We need an end piece that clamps a row of parts on a belt drive's shaft: a bearing, a spacer and a pulley, all pushed against a collar.

The shaft end has an M6 thread, 17 mm deep, and stops 0.5 mm below the face of the bearing's inner ring. That ring is 20 mm inside and 28.6 mm outside, with a rubber seal beyond it that stands still while the shaft turns at 800 rpm. Reckon with 7 kN from the screw. The end lies in an opening 47 mm across, 19.5 mm below the outer face, and nothing may stick out of it. 200 a year.

The piece must press on the turning inner ring and touch neither the seal nor the shaft. A diameter of 27 mm does this: it stays 0.8 mm inside the ring's edge all round, and the 0.5 mm step keeps it off the shaft.

The bearing's bore has a 1 mm chamfer. The contact ring between 22 and 26.4 mm is 167 mm², so 7 kN gives 42 MPa, which is easy for steel. At 5 mm thick there is room to sink a countersunk M6 head fully. The 13.7 mm countersink is 3.6 mm deep and also centres the piece on the thread.

It is turned from free-cutting steel bar, drilled, countersunk and parted off, and the parted face is then cleaned up. The rims have 0.3 mm chamfers.

The model, in build123d:

```python
"""Shaft washer."""

from typing import NamedTuple
from build123d import *

PX = (1, 0, 0)
PY = (0, 1, 0)
PZ = (0, 0, 1)
CUT = Mode.SUBTRACT
PITCH = {3: 0.5, 4: 0.7, 5: 0.8, 6: 1, 8: 1.25}  # ISO metric coarse
CLEAR = {3: 3.4, 4: 4.5, 5: 5.5, 6: 6.6}
SINK = {3: 6.9, 6: 13.7}  # for ISO 10642 heads
RING_CHAMFER = 0.3
REAM_STOCK = 0.25


class Holes(NamedTuple):
    """Like holes in one face."""
    face: tuple  # the way that the face looks
    at: list  # their mouths
    d: float
    depth: float
    kind: str = "drill"  # drill, ream or tap
    blind: bool = False
    head: tuple = ()  # counterbore: diameter, depth
    sink: float = 0  # countersink or lead-in: diameter at the mouth

    @property
    def core(self):
        """The drill's diameter."""
        return {"drill": self.d, "ream": round(self.d) - REAM_STOCK, "tap": round(self.d - PITCH.get(self.d, 0) + 0.01, 1)}[self.kind]

    @property
    def drilled(self):
        """The drill's full depth: room for chips under a tap or reamer."""
        return self.depth + self.blind * {"drill": 0, "ream": 0.5, "tap": 3 * PITCH.get(self.d, 0)}[self.kind]


COLLAR_D = 27
SHAFT_WASHER_T = 5  # its M6 clamps bearing, spacer and drive pulley against the collar
WASHER_HOLE = Holes(PZ, [(0, 0, SHAFT_WASHER_T)], CLEAR[6], SHAFT_WASHER_T, sink=SINK[6])


def profile(points):
    """A sketch from an outline with corner radii."""
    with BuildSketch() as sketch:
        Polygon(*[p[:2] for p in points], align=None)
        for r in {p[2] for p in points if len(p) > 2 and p[2]}:
            fillet([sketch.vertices().sort_by_distance((*p[:2], 0))[0] for p in points if p[2:] == (r,)], r)
    return sketch.sketch


def disc(d, u=0, v=0):
    with BuildSketch() as sketch:
        with Locations((u, v)):
            Circle(d / 2)
    return sketch.sketch


def prism(axis, section, start, end, mode=Mode.ADD):
    """Extrudes an outline or a sketch along "x" (drawn in y, z), "y" (in x, z) or "z" (in x, y)."""
    plane, way = {"x": (Plane.YZ.offset(start), PX), "y": (Plane.XZ.offset(-start), PY), "z": (Plane.XY.offset(start), PZ)}[axis]
    extrude(plane * (profile(section) if isinstance(section, list) else section), amount=end - start, dir=way, mode=mode)


def facing(point, way):
    return Location(Plane(point, z_dir=way))


def drill(*patterns):
    for h in patterns:
        with BuildPart(mode=Mode.PRIVATE) as tool:
            Cylinder(h.d / 2, h.depth, align=(Align.CENTER, Align.CENTER, Align.MAX))
            if h.drilled > h.depth:
                Cylinder(h.core / 2, h.drilled, align=(Align.CENTER, Align.CENTER, Align.MAX))
            if h.head:
                Cylinder(h.head[0] / 2, h.head[1], align=(Align.CENTER, Align.CENTER, Align.MAX))
            if h.sink:
                Cone(h.d / 2, h.sink / 2, (h.sink - h.d) / 2, align=(Align.CENTER, Align.CENTER, Align.MAX))
        with Locations(*[facing(p, h.face) for p in h.at]):
            add(tool.part, mode=CUT)


with BuildPart() as washer:
    prism("z", disc(COLLAR_D), 0, SHAFT_WASHER_T)
    chamfer(washer.edges().filter_by(GeomType.CIRCLE), RING_CHAMFER)
    drill(WASHER_HOLE)

result = washer.part
```
